A ring-shaped magnet unit of about 0.4 kg slides down over the neck of a vacuum gauge and stops on a cone. This part locks it there, and lets users lift it off.

- Datums: the neck's axis, and the ceiling of a radial channel in the unit's underside.
- Channel: 14.3 mm wide, 0.8 deep, open at the underside's Ø54 edge. Its ceiling starts 15.7 from the axis.
- An M4 hexagon screw with a Ø9 wave washer enters the ceiling 22 from the axis.
- Neck: Ø30, with a groove of root Ø27. The groove's lower wall is 1.7 below the ceiling. Its upper flank rises outward at 30° and crosses ceiling level at Ø28.2.
- Locking must take up end play. The head may hang upside down, which loads the part with 0.4 x 9.81 = 4 N.
- With the screw half a turn loose, it must free the neck by hand yet stay on the unit.
- Never beyond 35 mm from the axis.
- Room air, bakes at 150 °C; 1,500 a year.

A flat slide that wedges under the groove's flank locks the unit and draws it onto its cone in one push. It is laser cut from 1 mm hard 301, whose edge resists bruising as it wedges; a die would not pay at this volume.

The nose is hollowed to Ø28.2, so it meets the flank along an arc and reaches 0.9 mm under the Ø30 neck. Strength does not set the thickness: 4 N at the nose, 7.9 mm from the screw, gives 4 x 7.9 / (9.5 x 1² / 6) = 20 MPa beside the slot. But 1 mm leaves 0.7 in the groove, one M4 pitch, so the plate still enters with the screw a full turn loose.

The slot is 4.5 x 6.5 mm. It allows 2 mm outward, which clears the neck, and then the screw stops the plate. The 0.5 mm spare inward takes up 0.5 x tan 30° = 0.29 mm of end play.

Ears 20 mm across, just outside the Ø54 edge, give fingers a hold. Drawn back, their rounded corners reach 33.3 mm from the axis.

The model, in build123d:

```python
"""Locking plate. Its origin is on the screw when locked; the hollow nose lies in the neck's groove.

The neck's axis is then at y = -22, and the channel's ceiling at z = 1, on the plate's top.
"""

from build123d import *

M4 = 4
M4_CLEAR = 4.5
LOCK_Y, LOCK_W, LOCK_T, LOCK_TRAVEL, LOCK_SPARE = 22, 14, 1, 2, 0.5
LOCK_NOSE_D, LOCK_TAIL, LOCK_CORNER, EAR_SPAN, EAR_W = 28.2, 8, 1, 20, 3

with BuildPart() as plate:
    with BuildSketch() as flat:
        with Locations((0, -LOCK_Y)):
            Rectangle(LOCK_W, LOCK_Y + LOCK_TAIL, align=(Align.CENTER, Align.MIN))
            Circle(LOCK_NOSE_D / 2, mode=Mode.SUBTRACT)
        with Locations((0, LOCK_TAIL - EAR_W / 2)):  # ears to pull it by
            Rectangle(EAR_SPAN, EAR_W)
        fillet(flat.vertices(), LOCK_CORNER)
        with Locations((0, (LOCK_SPARE - LOCK_TRAVEL) / 2)):
            SlotOverall(LOCK_TRAVEL + LOCK_SPARE + M4, M4_CLEAR, rotation=90, mode=Mode.SUBTRACT)
    extrude(amount=LOCK_T)

result = plate.part
```
